Each rounded corner of an indoor vehicle has a green signal lamp, and this part holds its light source behind the body's ABS shell, 800 a year. Seen from the corner's upright axis, the shell's inside has a radius of 112 mm and a window 139 mm wide and 45.6 mm high. Toward the vehicle's end the radius stops 37.4° from the window's middle, and the shell runs on almost flat. A curved lens, 3 mm thick and 45 mm high, fills the window over 74° of arc, its inner face also at 112 mm; lens and shell are both bonded to this part. A circuit board, 110 × 24 mm, sits upright with its front face 78 mm from the axis, on two 2.9 mm tapping screws 100 mm apart, and its LEDs fill no more than 88 × 20 mm. Dust must stay out of the light's path.

Shell and lens meet this part on the same radius, so one curved flange can carry both. It follows the 112 mm radius over 84° and is 59 mm high. That leaves about 7 mm under the shell all round the window, all of it for glue. Where the shell runs on flat, the flange falls away from it by up to 0.35 mm, so the glue must be one that fills gaps, not a solvent. The lens rests on the flange's inner edge.

At 800 a year a small tool pays, and the part is moulded in ABS, which bonds to the ABS shell and grows with heat as the shell does. White plastic throws the light forward without paint.

Walls are 2.5 mm throughout, and the box opens toward the lens with 1° of draft, so it leaves the tool without slides. Inside it is 126 × 37 mm, and the lens stands 34 mm from the board in the middle, which spreads the LEDs' points of light.

The LEDs look in through a 90 × 21 mm opening in the back, which the board covers with a lap of only 1.5 mm above and below. The board is held at its ends alone and may bow by 0.75% of the 100 mm between its screws, or 0.75 mm, so a dry joint would let dust in. A bead of silicone, 3 mm wide, therefore closes it all round the board's edge. The housing's flat back has room for it: it reaches 9 mm beyond the board above and below, and 10.5 mm at the ends. The silicone is a neutral-curing one, which spares the board's copper. It is laid once the screws are tight, and must be cut with a knife to change the board. Two bosses, 10 mm high, take its screws.

The model, in build123d:

```python
"""Lamp housing."""

from build123d import *

T_SKIN = 3.04
DECK = 305
CORNER = 115
LAMP_BACK, LAMP_WALL, LAMP_ROOM, LAMP_FLANGE, LAMP_SCREWS, LAMP_DRAFT = 78, 2.5, (126, 37), (84, 59), 100, 1
LAMP_BOARD = (110, 24)
STAND = (Align.CENTER, Align.CENTER, Align.MIN)
SIDES = (1, -1)


def panel(y, u, z):
    """A place on an upright plane at a distance y from the corner's axis; its own x runs to the right, y up, z outward."""
    return Location(Plane((-u, y, z), x_dir=(-1, 0, 0), z_dir=(0, 1, 0)))


def lamp_room():
    """What the housing leaves free for the light."""
    with BuildPart() as room:
        with BuildSketch(Plane(panel(LAMP_BACK + LAMP_WALL, 0, 0))):
            RectangleRounded(*LAMP_ROOM, 3)
        extrude(amount=CORNER / 2, taper=-LAMP_DRAFT)
        with BuildSketch(Plane(panel(LAMP_BACK, 0, 0))):
            RectangleRounded(LAMP_SCREWS - 10, LAMP_BOARD[1] - 3, 2)  # the board shuts it, with a bead of silicone round its edge
        extrude(amount=LAMP_WALL)
    return room.part


inner, bosses = CORNER - T_SKIN, [panel(LAMP_BACK, side * LAMP_SCREWS / 2, 0) for side in SIDES]
with BuildPart() as housing:
    with BuildSketch(Plane(panel(LAMP_BACK, 0, 0))):
        RectangleRounded(LAMP_ROOM[0] + 2 * LAMP_WALL, LAMP_ROOM[1] + 2 * LAMP_WALL, 3 + LAMP_WALL)
    extrude(amount=CORNER / 2, taper=-LAMP_DRAFT)
    Cylinder(inner - 1, DECK, mode=Mode.INTERSECT)
    with BuildSketch(Plane.XZ.rotated((0, 0, 90 - LAMP_FLANGE[0] / 2))):  # bonded to the shell and the lens
        with Locations((inner - LAMP_WALL / 2, 0)):
            Rectangle(LAMP_WALL, LAMP_FLANGE[1])
    revolve(axis=Axis.Z, revolution_arc=LAMP_FLANGE[0])
    add(lamp_room(), mode=Mode.SUBTRACT)
    with Locations(bosses):
        Cone(3.4, 3.1, 10, align=STAND)
        Hole(1.15, 12)

result = housing.part
```
